The lid covers the dust chamber of a small robot vacuum cleaner. Places are from the body's centre, heights from the deck.

- Chamber mouth: 136 mm wide, from 15 ahead to 90 behind; corner radii 14 in front, 54 behind. Close it against 250 Pa of suction.
- Front panel: straight edge 46.6 ahead, top at +4, to lie flush. Its 1.5 mm skirt has two windows, 13 wide and 2.2 high from the deck, 60 either side of the middle.
- Round trim, 51 across, centred 46 ahead.
- Two slots in the deck, 20° either side of dead astern, 9 wide, from radius 97.6 to 100.6. They flare to 101.9 at the deck. Each has a ledge with its underside at −11.9.
- The housing's rim stands at radius 106.6.
- Opens by hand with 5 to 15 N, thousands of times.
- 100,000 a year.

The lid must seal, sit flush and open without tools, so it is one ABS moulding with its catches moulded on. The top is 1.8 mm thick and the skirt 1.5.

Two 12 mm tabs go through the panel's windows. They rise 1.2 mm toward their tips, so the lid can tilt and back out. At the rear two hooks, 8 mm wide, catch the ledges by 0.9 mm. Bending a 1.15 mm arm that far over 12.7 mm strains it 1.5 × 1.15 × 0.9 / 12.7² = 1%, which ABS stands repeatedly. The barbs have 45° ramps, so a pull of about 10 N frees both. A notch 20 mm wide takes the fingernails.

A rib lies on the deck all round the mouth and makes the seal. Inside it a lip reaches 2 mm into the mouth with 0.25 mm of clearance, and tapers so that it finds its way in on an arc.

The model, in FreeCAD:

```python
"""Dust lid. Heights here are from the floor, and the deck is at 52; the front is +y."""

import math
import FreeCAD as App
import Part
from FreeCAD import Vector

WALL = 1.8
DRAFT = 1  # degrees, on walls
DECK = 52
TOP = 56
PANEL_R, SKIRT = 100.5, 1.5
SEAM_Y, SEAM_W = 46, 1.2
BEZEL_R = 25.5
LID_HOOKS = (250, 290)
HOOK_W, HOOK_T, HOOK_BARB, HOOK_Z = 8, 1.1, 1.1, 40
LID_RAMP = 1  # 45 degrees: the lid lets go at about 10 N
TAB_X, TAB_W, TAB_L, TAB_RISE = 60, 12, 3.5, 1.2  # the lid's tabs rise toward their tips, so that it tilts freely and backs out
LIP_DEPTH = 2
LIP_LEAD = 0.7
NAIL_W, NAIL_H = 20, 1.5  # nail notch in the lid's rear edge
CHAMBER_W, CHAMBER_FRONT, CHAMBER_REAR = 136, 15, -90


def inset(height):
    """How far a drafted wall leans in over a height."""
    return height * math.tan(math.radians(DRAFT))


def block(low, high):
    """A solid with straight walls from one outline up to another."""
    return Part.makeLoft([low, high], True, True)


def prism(outline, height):
    return Part.Face(outline).extrude(Vector(0, 0, height))


def line(a, b):
    return Part.LineSegment(a, b).toShape()


def arc(a, b, c):
    return Part.Arc(a, b, c).toShape()


def chamber_plan(grow, z):
    x = CHAMBER_W / 2 + grow
    front, rear = CHAMBER_FRONT + grow, CHAMBER_REAR - grow
    rf, rr = 14 + grow, 54 + grow
    k = 1 - math.sqrt(0.5)  # from a corner's sides to the middle of its arc, per radius

    def p(px, py):
        return Vector(px, py, z)

    return Part.Wire([
        line(p(-x + rr, rear), p(x - rr, rear)),
        arc(p(x - rr, rear), p(x - k * rr, rear + k * rr), p(x, rear + rr)),
        line(p(x, rear + rr), p(x, front - rf)),
        arc(p(x, front - rf), p(x - k * rf, front - k * rf), p(x - rf, front)),
        line(p(x - rf, front), p(-x + rf, front)),
        arc(p(-x + rf, front), p(-x + k * rf, front - k * rf), p(-x, front - rf)),
        line(p(-x, front - rf), p(-x, rear + rr)),
        arc(p(-x, rear + rr), p(-x + k * rr, rear + k * rr), p(-x + rr, rear)),
    ])


def crest(ramp):
    return HOOK_Z - 0.75 * ramp


def hook(ramp=0):
    """A snap hook that hangs from a top panel's skirt on +x; with a ramp on its barb, a pull releases it."""
    face, tip = PANEL_R - 0.1, crest(ramp) - 2.7
    points = [(face - HOOK_T - 0.1, DECK + 1), (face - HOOK_T + 0.2, tip), (face - 0.1, tip), (face + HOOK_BARB, crest(ramp) - 0.5),
              (face + HOOK_BARB, crest(ramp)), (face + 0.12, crest(ramp) + ramp), (face - 0.02, DECK + 1)]
    profile = Part.makePolygon([Vector(x, -HOOK_W, z) for x, z in points + points[:1]])
    arm = Part.Face(profile).extrude(Vector(0, 2 * HOOK_W, 0))

    # the hook's sides are drafted toward its tip
    wide = HOOK_W / 2
    narrow = wide - inset(DECK + 1 - tip)
    points = [(-wide, DECK + 1), (-narrow, tip), (narrow, tip), (wide, DECK + 1)]
    profile = Part.makePolygon([Vector(PANEL_R - 10, y, z) for y, z in points + points[:1]])
    return arm.common(Part.Face(profile).extrude(Vector(20, 0, 0)))


def nail_notch():
    return Part.makeBox(NAIL_W, 6, NAIL_H, Vector(-NAIL_W / 2, -PANEL_R - 3, DECK))


def top_plan(grow, corner, z):
    """The lid's outline, which is cut round the bezel."""
    rim = PANEL_R + grow
    seam = SEAM_Y - SEAM_W / 2 + grow
    bezel = BEZEL_R + 0.6 - grow

    # centres of the corner arcs on +x, at the rim and at the bezel
    y = seam - corner
    outer = Vector(math.sqrt((rim - corner) ** 2 - y ** 2), y, z)
    inner = Vector(math.sqrt((bezel + corner) ** 2 - (SEAM_Y - y) ** 2), y, z)
    front = Vector(0, 1, 0)
    to_rim = Vector(outer.x, y, 0).normalize()
    to_bezel = Vector(-inner.x, SEAM_Y - y, 0).normalize()

    a = outer + to_rim * corner
    b = outer + (to_rim + front).normalize() * corner
    c = outer + front * corner
    d = inner + front * corner
    e = inner + (to_bezel + front).normalize() * corner
    f = inner + to_bezel * corner
    a2, b2, c2, d2, e2, f2 = [Vector(-p.x, p.y, p.z) for p in (a, b, c, d, e, f)]
    return Part.Wire([
        arc(a, b, c),
        line(c, d),
        arc(d, e, f),
        arc(f, Vector(0, SEAM_Y - bezel, z), f2),
        arc(f2, e2, d2),
        line(d2, c2),
        arc(c2, b2, a2),
        arc(a2, Vector(0, -rim, z), a),
    ])


LID_EDGE = SEAM_Y - SEAM_W / 2  # the lid tilts about this edge of its skirt

lean = inset(TOP - DECK)
lid = block(top_plan(0, 1, DECK), top_plan(-lean, 1 - lean, TOP))
lid = lid.makeFillet(0.5, [e for e in lid.Edges if e.BoundBox.ZMin > TOP - 0.01])
under = TOP - WALL - DECK
lid = lid.cut(prism(top_plan(-SKIRT, 0.4, DECK), under))

# rib that lies on the deck and seals the chamber
rib = prism(chamber_plan(2.1, DECK), under).cut(prism(chamber_plan(1, DECK), under))

# lip that laps the chamber's mouth
lip = prism(chamber_plan(-0.25, DECK - 0.4), under + 0.4)
lip = lip.fuse(block(chamber_plan(-0.25 - LIP_LEAD, DECK - LIP_DEPTH), chamber_plan(-0.25, DECK - 0.4)))
lip = lip.cut(block(chamber_plan(-1.5, DECK - LIP_DEPTH), chamber_plan(-1.5 - inset(under + LIP_DEPTH), TOP - WALL)))

hooks = [hook(LID_RAMP).rotated(Vector(0, 0, 0), Vector(0, 0, 1), angle) for angle in LID_HOOKS]

tabs = []
for x in (TAB_X, -TAB_X):
    root, tip, top = SEAM_Y - SEAM_W, SEAM_Y + TAB_L, TOP - WALL - 0.1
    points = [(root, DECK), (LID_EDGE, DECK), (tip, DECK + TAB_RISE), (tip, top - 0.3), (tip - 0.6, top), (root, top)]
    profile = Part.makePolygon([Vector(x - TAB_W / 2, y, z) for y, z in points + points[:1]])
    tabs.append(Part.Face(profile).extrude(Vector(TAB_W, 0, 0)))

lid = lid.multiFuse([rib, lip] + hooks + tabs)
lid = lid.cut(nail_notch()).removeSplitter()

result = lid
Part.show(result)
```
